- Job: hold the upper chassis plate of a wheeled hospital robot at a fixed height over its base plate.
- Neighbours: two flat plates, each 5 mm thick, with facing surfaces 163 mm apart. Each plate has a 6.6 mm hole on the part's axis and can be reached from its outer side only.
- Four guide rods of the same 163 mm length stand between the same plates and share the load.
- Load on each part: up to 200 N in compression and 100 N in tension, when the tower above is pushed sideways.
- Environment: indoors, with traces of hydrogen peroxide vapour.
- Needed: 800 a year.

The part is a plain spacer that must also pull, so both ends need a thread. I saw it from 16 mm round bar in aluminium 6061-T6, which resists the vapour without a coating.

Each end is tapped M6, 14 mm deep. An M6 x 16 screw through the 5 mm plate reaches 11 mm into it. The diameter leaves 5 mm of wall round the thread. It also leaves a seat of π/4 × (16² − 6.6²) = 167 mm² on the plate, so 200 N presses with only 1.2 MPa. Strength therefore does not set the size; a firm, square seat does.

The length matters most. A pillar that differs from the guide rods would bend the plate when the screws are tightened, and a saw stop alone holds neither the length nor the squareness closely enough. I therefore saw the bar about 1 mm too long and face both ends in the lathe, square and to 163 ± 0.05 mm, before they are drilled and tapped. Both ends are alike, and the pillar can go in either way up.

CAD program (CadQuery, mm):

```python
"""Pillar."""

import cadquery as cq

SLOT_ROOF = 266
BASE_Z, UPPER_Z, PLATE_T = 98, SLOT_ROOF, 5
PILLAR_L = UPPER_Z - BASE_Z - PLATE_T
PILLAR_D = 16
TAP_DEPTH = 14

pillar = (
    cq.Workplane("XY")
    .circle(PILLAR_D / 2)
    .extrude(PILLAR_L)
    .faces("<Z")
    .workplane()
    .hole(6, TAP_DEPTH)
    .faces(">Z")
    .workplane()
    .hole(6, TAP_DEPTH)
)

result = pillar
```
